A two-wheeled robot is steadied by a loose steel ball at each end. This part holds one ball to the deck and lets it roll in any direction.

- Ball: 8 mm diameter, its lowest point 0.8 mm above the floor when the robot stands level.
- Deck: printed PETG plate, 2.5 mm thick, its top 8 mm above the floor, with a plain 11.2 mm hole.
- Free height above the deck's top: 16 mm.
- Nothing but the ball may come closer to the floor than 1.5 mm, because floor joints stand up by 1 mm.
- Upward load on the ball: 40 N, when someone presses the battery in.
- The ball must not fall out when the robot is lifted.
- Indoors, dry, some dust. 300 a year.

The ball slides in its seat, so I choose PA6, which runs dry against steel and turns easily from rod. The ball bears in the 118 degree cone that the drill leaves, which sets its height without a second operation. The socket is 8.2 wide.

A 0.6 thick lip holds the ball. It leaves the lathe straight, and is formed hot to 7.4 once the ball is in. It ends 2.7 above the floor.

The cup goes in from above. Its 13.5 foot rests on the deck and fixes the height, and a 10.8 spigot leaves 0.2 all round for epoxy. The load pushes the cup up, away from its seat, so the glue carries it: 40 N over π × 10.8 × 2.5 = 85 mm² is about 0.47 MPa. Epoxy holds poorly on nylon, so a groove in the spigot keys it. This joint should be pull-tested.

Above the deck the cup is open and 9.7 high.

The model, in CadQuery:

```python
"""Castor cup. z = 0 is the deck's top, 8 mm above the floor; z points up."""

import math
import cadquery as cq

DECK_T = 2.5
TYRE_D = 26
DRILL_POINT = 118
MOTOR_H = 10
AXLE_Z = TYRE_D / 2
LOWER_TOP = AXLE_Z - MOTOR_H / 2
BALL_D, BALL_LIFT = 8, 0.8  # the tyres stay down when one ball stands on a 1 mm step
BALL_Z = BALL_D / 2 + BALL_LIFT
CUP_H, CUP_TOP_D, CUP_ROOT_D, CUP_BORE, CUP_BORE_DEPTH = 9.7, 12.6, 13, 10.8, 7
CUP_FOOT_D, CUP_FOOT_H, CUP_STEP, CUP_EDGE = 13.5, 1.5, 0.5, 0.3
CUP_SPIGOT_D = 10.8
CUP_SPIGOT_L = 3.6
CUP_NOSE = 0.5
CUP_KEY_D, CUP_KEY_W = 10.2, 0.9  # groove that keys the epoxy
CUP_SOCKET_D, CUP_LIP_D, CUP_LIP_T, CUP_LIP_L = 8.2, 7.4, 0.6, 1.7  # the lip is formed hot over the ball
CUP_APEX = BALL_Z - LOWER_TOP + BALL_D / 2 / math.sin(math.radians(DRILL_POINT / 2))  # the ball bears in the drill's cone
CUP_SEAT = CUP_APEX - CUP_SOCKET_D / 2 / math.tan(math.radians(DRILL_POINT / 2))
lip_d = CUP_LIP_D
lip_l = CUP_LIP_L

low, floor = -CUP_SPIGOT_L, CUP_H - CUP_BORE_DEPTH
profile = [
    (lip_d / 2, low - lip_l), (lip_d / 2 + CUP_LIP_T, low - lip_l), (CUP_SOCKET_D / 2 + CUP_LIP_T, low),
    (CUP_SPIGOT_D / 2 - CUP_NOSE, low), (CUP_SPIGOT_D / 2, low + CUP_NOSE),  # leads into the deck
    (CUP_SPIGOT_D / 2, 0), (CUP_FOOT_D / 2, 0), (CUP_FOOT_D / 2, CUP_FOOT_H), (CUP_ROOT_D / 2, CUP_FOOT_H + CUP_STEP),
    (CUP_TOP_D / 2, CUP_H), (CUP_BORE / 2, CUP_H), (CUP_BORE / 2, floor),
    (0, floor), (0, CUP_APEX), (CUP_SOCKET_D / 2, CUP_SEAT), (CUP_SOCKET_D / 2, low),
]
cup = (
    cq.Workplane("XZ")
    .polyline(profile)
    .close()
    .revolve(360, (0, 0, 0), (0, 1, 0))
    .faces(">Z")
    .edges(cq.selectors.RadiusNthSelector(-1))
    .fillet(CUP_EDGE)
)
key = (
    cq.Workplane("XY", origin=(0, 0, -DECK_T / 2 - CUP_KEY_W / 2))
    .circle(CUP_KEY_D / 2 + CUP_KEY_W)
    .circle(CUP_KEY_D / 2)
    .extrude(CUP_KEY_W)
)

result = cup.cut(key)
```
